The truck's two side guards turn on one cross shaft at the front. We need a housing over the shaft's middle and its mechanism, fitted from the front after the shaft is in.

Datum is the middle of the shaft; y runs toward the forks, z up.
- fixing: two M6 threads, x = ±74, y = 23, in steel faces at z = 30
- mechanism, between x = ±80: two steel plates reach forward to y = -31; levers on the shaft sweep 47 mm to the front and 63 mm below it
- guard tubes: 35 mm in diameter, along the shaft's axis on both sides
- locking plunger, left side, z = -44: 14 mm neck from x = -102 to -130, then a 25 mm knob that must stay outside
- covers behind, through (y, z): (-6, -151), (8, -96), (25, -36), (44, 19), (90, 20), (130, 42), (235, 44)
- tiller bearing: 62 mm in diameter at y = 140; a yoke turns above it at z = 61, and the yoke's stop pin, which hangs down to z = 49, sweeps 38 mm from the bearing's axis
- a 3.5 mm camera lead through the top at y = 17
- camera hood: its 2 mm steel feet stand on the top, under the heads of the same two M6 screws

Knocks only. 60 a year.

At 60 a year a mould would hardly be used, and the shape has bosses, slots and an edge that follows two covers. Laser-sintered PA12 makes all of that in one piece with 3 mm walls, which thin to about 1.6 mm along the bevels at the sides.

The shaft and plunger are already in place when the nose goes on. Their openings therefore run out to the rear edge, and it slides on from the front. The tube slots are 40 mm high for 35 mm tubes. The plunger's slot is 18 mm high for the 14 mm neck. The side walls stand 120 mm from the middle, so the left one crosses the neck and the knob stays outside.

Two 13 mm bosses reach down to the steel faces and take the screws' clamping force, but only if it is kept low. At its usual 10 N m an M6 screw pulls about 8.3 kN, which is 85 MPa on a boss's 98.5 mm², and PA12 yields near 45 MPa. Tighten them to 2 N m, for 17 MPa, with threadlocker. The camera hood's steel feet must lie under the heads to spread the force over the bosses: a bare 10.5 mm button head would press on 52 mm², with 32 MPa. The top lies at z = 58, 3 mm under the yoke, and is cut out 82 mm wide round the tiller bearing, which leaves 3 mm beside the stop pin's sweep. A 10 mm hole passes the camera lead. The front is creased down the middle, and the chin narrows. Inside, the front clears the levers' sweep by about 2 mm.

The model, in build123d:

```python
"""Nose. The middle of the shaft lies at (0, -635, 886)."""

import functools
import math
from build123d import *

CUT = Mode.SUBTRACT
SIDES = (1, -1)  # right (+x), left
Z = (0, 0, 1)
NX = (-1, 0, 0)


def polar(centre, radius, degrees):
    return (centre[0] + radius * math.cos(math.radians(degrees)), centre[1] + radius * math.sin(math.radians(degrees)))


HALF = 365  # half the body's width
REAR = -305
TOWER_X = 74
HEAD_Z = 887
STEER_Y = -495
COVER_T = 3
NOSE_TOP, NOSE_HALF, NOSE_SCREW_Y, TOWER_TOP = 944, 120, -612, 916
GUARD = (-635, 886)
CATCH_R = 44
CATCH_ANGLE = -90
CATCH = polar(GUARD, CATCH_R, CATCH_ANGLE)
CAMERA_LEAD_Y = -618


def rounded_path(points, closed=False):
    """Lines through (point, radius) pairs, with an arc of that radius in each corner."""
    spots, stops = [Vector(p) for p, _ in points], []
    for k, (spot, (_, radius)) in enumerate(zip(spots, points)):
        if not radius:
            stops.append((spot, None, spot))
            continue
        back, on = (spots[k - 1] - spot).normalized(), (spots[(k + 1) % len(spots)] - spot).normalized()
        half = math.radians(back.get_angle(on)) / 2
        reach = radius / math.tan(half)
        stops.append((spot + back * reach, spot + (back + on).normalized() * (radius / math.sin(half) - radius), spot + on * reach))
    edges = []
    for k, (start, middle, end) in enumerate(stops):
        if middle is not None:
            edges.append(Edge.make_three_point_arc(start, middle, end))
        following = stops[(k + 1) % len(stops)][0]
        if (closed or k < len(stops) - 1) and (following - end).length > 1e-6:
            edges.append(Edge.make_line(end, following))
    return Wire(edges)


def facing_up(wire):
    face = Face(wire)
    return face if face.normal_at().Z > 0 else -face


def outline(*corners):
    """A face from corners (x, y) or (x, y, radius)."""
    return facing_up(rounded_path([(c[:2], c[2] if len(c) > 2 else 0) for c in corners], closed=True))


def rectangle(x0, x1, y0, y1, radius=0):
    return outline((x0, y0, radius), (x1, y0, radius), (x1, y1, radius), (x0, y1, radius))


def shifted(corners, by, closed=True):
    """Corners moved to the left of their run, with their radii made to suit."""
    out = []
    for k, corner in enumerate(corners):
        here = Vector(corner[:2])
        a, b = (here - Vector(corners[k - 1][:2])).normalized(), (Vector(corners[(k + 1) % len(corners)][:2]) - here).normalized()
        if not closed:
            a, b = (b if k == 0 else a), (a if k == len(corners) - 1 else b)
        spot = here + Vector(-a.Y - b.Y, a.X + b.X) * (by / (1 + a.dot(b)))
        out.append((spot.X, spot.Y, max(corner[2] - math.copysign(1, a.cross(b).Z) * by, 1) if len(corner) > 2 and corner[2] else 0))
    return out


def disc(diameter, z0, z1, mode=Mode.ADD, centres=((0, 0),)):
    add([Solid.make_cylinder(diameter / 2, z1 - z0, Plane((x, y, z0))) for x, y in centres], mode=mode)


def block(x0, x1, y0, y1, z0, z1, radius=0, mode=Mode.ADD):
    extrude(Plane.XY.offset(z0) * rectangle(x0, x1, y0, y1, radius), z1 - z0, dir=Z, mode=mode)


@functools.cache
def nose_body(inset=0):
    """The housing of the guard arms' shaft: creased down its middle, with a chin that narrows."""
    rows = [(0, -694, 748, 0), (76, -686, 762, 0), (110, -682, 800, 0), (NOSE_HALF - inset, -681, 812, 8 - inset)]  # x, front, chin, edge break
    sections = []
    for x, front, chin, edge in [(-r[0], *r[1:]) for r in rows[:0:-1]] + rows:
        profile = [(front, NOSE_TOP, 48), (front, 846, 40), (-612, chin), (-410, chin), (-410, NOSE_TOP, 12)]
        sections.append(Plane.YZ.offset(x) * outline(*shifted(profile, inset + edge)))
    with BuildPart() as body:
        loft(sections, ruled=True)
    return body.part


screws = [(side * TOWER_X, NOSE_SCREW_Y) for side in SIDES]
with BuildPart() as nose:
    add(nose_body())
    add(nose_body(COVER_T), mode=CUT)
    with BuildSketch(Plane.YZ):  # its edge follows the drive cover and the top cover
        add(outline((-642, 735), (-628.5, 790), (-611.5, 850), (-596, 905), (-545.3, 907, 39), (-505.3, 929, 41), (-400, 931.5), (-400, 735)))
    extrude(amount=HALF, both=True, mode=CUT)
    with BuildSketch(Plane.YZ):  # the guard arms come out here
        add(outline((GUARD[0] - 20, GUARD[1] - 20, 20), (-590, GUARD[1] - 20), (-590, GUARD[1] + 20), (GUARD[0] - 20, GUARD[1] + 20, 20)))
    extrude(amount=HALF, both=True, mode=CUT)
    extrude(Plane.YZ * rectangle(CATCH[0] - 9, CATCH[0] + 50, CATCH[1] - 9, CATCH[1] + 9, 8), HALF, dir=NX, mode=CUT)  # for the locking plunger's neck
    block(-41, 41, STEER_Y - 41, REAR, HEAD_Z, NOSE_TOP + 1, 40, CUT)
    disc(13, TOWER_TOP, NOSE_TOP - 1, centres=screws)
    disc(6.6, TOWER_TOP, NOSE_TOP + 1, CUT, screws)
    disc(10, TOWER_TOP, NOSE_TOP + 1, CUT, [(0, CAMERA_LEAD_Y)])  # the front camera's lead

result = nose.part
```
